We need the back and both side walls of an outdoor wall box, IP65, 230 wide and 250 high, 4,000 a year. The datum is the middle of the outer back face; depths count forwards from it.

- Top and bottom panels join your sides and continue your front rim round the opening.
- The door's foam presses on the rim at depth 95, along a line 15.5 in from the outline, with 91 N in all.
- A cam at mid-height hooks behind the right front edge at depth 79.2, reaches x = 110 and pulls with 49 N.
- Two hinges, each 100 long, sit behind the left rim at heights ±50.5. A shove on the open door loads each with 450 N.
- A flat plate 179 x 169 goes in from the front. Fuse carriers swing out to x = -93.6.
- M8 screws pass through the back on 140 x 200.

Box and fixings may weigh 4 kg.

One sheet makes three walls and both upright rims, so the only seams are those to the top and bottom panels. I use 1.2 mm DC01, laser-cut, folded from the lips inward, and powder coated after welding.

Each side turns in 19.5 mm at depth 80. That gives the cam a face to hook behind and leaves a 191 mm opening: 12 mm more than the plate, and 1.9 mm past the first fuse carrier. The rim then runs 15 mm forward and turns 6.5 mm outward. Its flat is 4.5 mm wide, with the foam line within 0.3 mm of its middle, and the folds stiffen the thin edge against foam and cam. By estimate 0.76 mm sheet would save 0.4 kg but yield at about 280 N a hinge: a shortfall of 170 N against the 450 N. Bending strength grows with the square of the thickness, which gives about 700 N for 1.2 mm. The box then weighs 3.6 kg, within the 4 kg.

The outside sizes don't depend on the sheet, but the inner faces lie 0.44 mm further in than with 0.76 mm. I ask the designers of the parts that touch them to follow:

- Top and bottom panels: 0.44 mm shorter at the back and at each end, with mitres to match.
- Hinges: pins 0.44 mm further back; the leaves' legs on the rim 0.44 mm nearer the side wall, and 0.44 mm shorter to clear the fold.
- Cam: cranked 0.44 mm deeper, to hook at depth 78.8.

The rims are mitred at 45 degrees where the panels' rims meet them. All bends share a 0.8 mm inside radius. The four wall holes are 10 mm, which gives the M8 screws 1 mm of play all round.

CAD program (FreeCAD, mm):

```python
"""Body. Origin in the middle of the front frame's outer face, at depth 80; x right, y into the case (y = 80 - depth), z up."""

import FreeCAD as App
import Part
from FreeCAD import Vector

WIDTH, HEIGHT, DEPTH = 230, 250, 80
SHEET, BEND_R = 1.2, 0.8  # 0.76 would yield at the hinges
CORNER = SHEET + BEND_R
FRAME, LIP_H, LIP_W = 19.5, 15, 6.5
WALL_HOLE, WALL_HOLES = 10, (140, 200)
RIM = [(SHEET / 2, SHEET / 2), (FRAME - SHEET / 2, SHEET / 2),
       (FRAME - SHEET / 2, SHEET / 2 - LIP_H), (FRAME - LIP_W, SHEET / 2 - LIP_H)]


def bent_strip(corners, thickness, radius):
    """Section of bent sheet, from the corners of its middle line."""
    points = [Vector(x, y, 0) for x, y in corners]
    middle_r = radius + thickness / 2
    edges, starts, ends = [], [], []
    for offset in (thickness / 2, -thickness / 2):
        along = (points[1] - points[0]).normalize()
        start = points[0] + Vector(-along.y, along.x, 0) * offset
        starts.append(start)
        # All bends are square
        for corner, after in zip(points[1:], points[2:]):
            turned = (after - corner).normalize()
            centre = corner + (turned - along) * middle_r
            bend_start = corner - along * middle_r + Vector(-along.y, along.x, 0) * offset
            bend_end = corner + turned * middle_r + Vector(-turned.y, turned.x, 0) * offset
            bend_mid = centre + (along - turned).normalize() * (bend_start - centre).Length
            edges.append(Part.LineSegment(start, bend_start).toShape())
            edges.append(Part.Arc(bend_start, bend_mid, bend_end).toShape())
            start, along = bend_end, turned
        end = points[-1] + Vector(-along.y, along.x, 0) * offset
        edges.append(Part.LineSegment(start, end).toShape())
        ends.append(end)
    edges.append(Part.LineSegment(*starts).toShape())
    edges.append(Part.LineSegment(*ends).toShape())
    return Part.Face(Part.Wire(Part.sortEdges(edges)[0]))


# Back and sides in one sheet; the mitred corner seams lack their ground beads
half = [(WIDTH / 2 - inset, y) for inset, y in [(SHEET / 2, DEPTH - SHEET / 2)] + RIM]
knee = FRAME - CORNER
mitre = [(WIDTH / 2 - a, HEIGHT / 2 - b) for a, b in [(CORNER, 0), (CORNER, CORNER), (knee, knee)]]

section = bent_strip([(-x, y) for x, y in half[::-1]] + half, SHEET, BEND_R)
body = section.translated(Vector(0, 0, -HEIGHT / 2)).extrude(Vector(0, 0, HEIGHT))

outline = [Vector(x, CORNER, z) for x, z in mitre + [(-x, z) for x, z in mitre[::-1]]]
notch = Part.Face(Part.makePolygon(outline + outline[:1])).extrude(Vector(0, -LIP_H - CORNER, 0))
body = body.cut(notch)
body = body.cut(notch.mirror(Vector(0, 0, 0), Vector(0, 0, 1)))

for x in (-WALL_HOLES[0] / 2, WALL_HOLES[0] / 2):
    for z in (-WALL_HOLES[1] / 2, WALL_HOLES[1] / 2):
        body = body.cut(Part.makeCylinder(WALL_HOLE / 2, SHEET, Vector(x, DEPTH, z), Vector(0, -1, 0)))

result = body
Part.show(result)
```
